An energy chain brings air tubes and switch leads to a robot's sliding arm. We need the shelf that holds its moving end and carries the run that lies behind it. Datum: the arm's centreline and its flat underside, which reaches 20 mm in front of that line and can take M4 threads. The chain is 46 mm wide and its middle lies 78 mm in front of the centreline. Its end link stands level with the underside and has two M4 inserts, 18 mm apart across the chain. From there the chain runs towards the arm's tail; up to 380 mm of it can lie down. Its links lock when straight: each gives at most half a degree downwards, so the lying run can stick out past a support. The arm's guide and stops need everything more than 5 mm behind the centreline. Starts and stops pull on the end link with about 25 N. The shelf travels with the arm, so weight counts. 300 a year.

It is a light, flat support, so I laser-cut it from 2 mm DC01, bend it once and powder-coat it.

The shelf is 270 mm long and runs from 7 mm to 105 mm in front of the centreline. Six 4.5 mm holes at 50 mm pitch, 13 mm in front of the line, hold it under the arm. Two more take the chain's end link, 66 mm from one end. About 190 mm of shelf remains behind that link, half the longest run. The other 190 mm sticks out past the shelf's end and carries itself, as its links lock: seven links of 27.5 mm, each half a degree steeper than the last, droop 27.5 x (0.5 + 1 + ... + 3.5) x pi / 180 = 7 mm at most. A longer shelf would save that droop but add weight to the arm.

The front edge is bent up to 14 mm overall. That stiffens the overhanging sheet and keeps the chain from sliding off, with 2 mm of side play. The inside bend radius equals the sheet's thickness. A row of ten slots, 26 x 6 mm, lies between arm and chain.

The model, in CadQuery:

```python
"""Chain tray. Origin: on the arm's underside, at the tray's inner end."""

import cadquery as cq

CLEARANCE = {3: 3.4, 4: 4.5, 5: 5.5, 6: 6.6, 8: 9, 10: 11, 12: 13.5}
BASE_T = 16
HUB_H = 10
HUB_RECESS = 2
REDUCER_TOP = 35
OUTPUT_Z = BASE_T + HUB_H - HUB_RECESS
FLANGE_T = 8
PLATE_Z = OUTPUT_Z + REDUCER_TOP + FLANGE_T
PLATE_T = 20
COLUMN_AT = (0, 100, PLATE_Z + PLATE_T)
GUIDE_H = 24
CARRIAGE_T, ARM_Z = 12, 454
CARRIAGE_AT = (0, COLUMN_AT[1] - GUIDE_H - CARRIAGE_T, ARM_Z)
ROOF_Z = 163
BELT_Y = -45
LINK_P = 27.5
LINK_SEAT = 20
LINK_SCREWS = [(LINK_P / 2, -9), (LINK_P / 2, 9)]
REACH_CHAIN_AT = (138, -123, ROOF_Z - LINK_SEAT)
REACH_CHAIN_END = 207
ARM_AT = (-272, CARRIAGE_AT[1] + BELT_Y, ARM_Z)
TRAY_X, TRAY_L, TRAY_T, TRAY_Y, TRAY_LIP = 537, 270, 2, (-105, -7), 14
TRAY_SCREWS = [(10 + 50 * k, -13) for k in range(6)]
TRAY_SLOTS, TRAY_SLOT, TRAY_SLOT_Y = [22 + 25 * k for k in range(10)], (26, 6), -38


def shifted(points, by):
    return [tuple(a + b for a, b in zip(p, by)) for p in points]


TRAY_CHAIN_SCREWS = shifted(LINK_SCREWS, (REACH_CHAIN_AT[0] + REACH_CHAIN_END - LINK_P - ARM_AT[0] - TRAY_X, REACH_CHAIN_AT[1] - BELT_Y))

t, (front, back) = TRAY_T, TRAY_Y

# Bent sheet section, with the lip turned up along the front
tray = (
    cq.Workplane("YZ")
    .moveTo(back, -t)
    .lineTo(front + 2 * t, -t)
    .tangentArcPoint((front, t), relative=False)
    .lineTo(front, TRAY_LIP - t)
    .lineTo(front + t, TRAY_LIP - t)
    .lineTo(front + t, t)
    .tangentArcPoint((front + 2 * t, 0), relative=False)
    .lineTo(back, 0)
    .close()
    .extrude(TRAY_L)
)

# Slots and screw holes through the floor
tray = (
    tray.copyWorkplane(cq.Workplane("XY"))
    .pushPoints([(x, TRAY_SLOT_Y) for x in TRAY_SLOTS])
    .slot2D(*TRAY_SLOT, angle=90)
    .cutBlind(-t)
    .copyWorkplane(cq.Workplane("XY"))
    .pushPoints(TRAY_SCREWS + TRAY_CHAIN_SCREWS)
    .circle(CLEARANCE[4] / 2)
    .cutBlind(-t)
)

result = tray
```
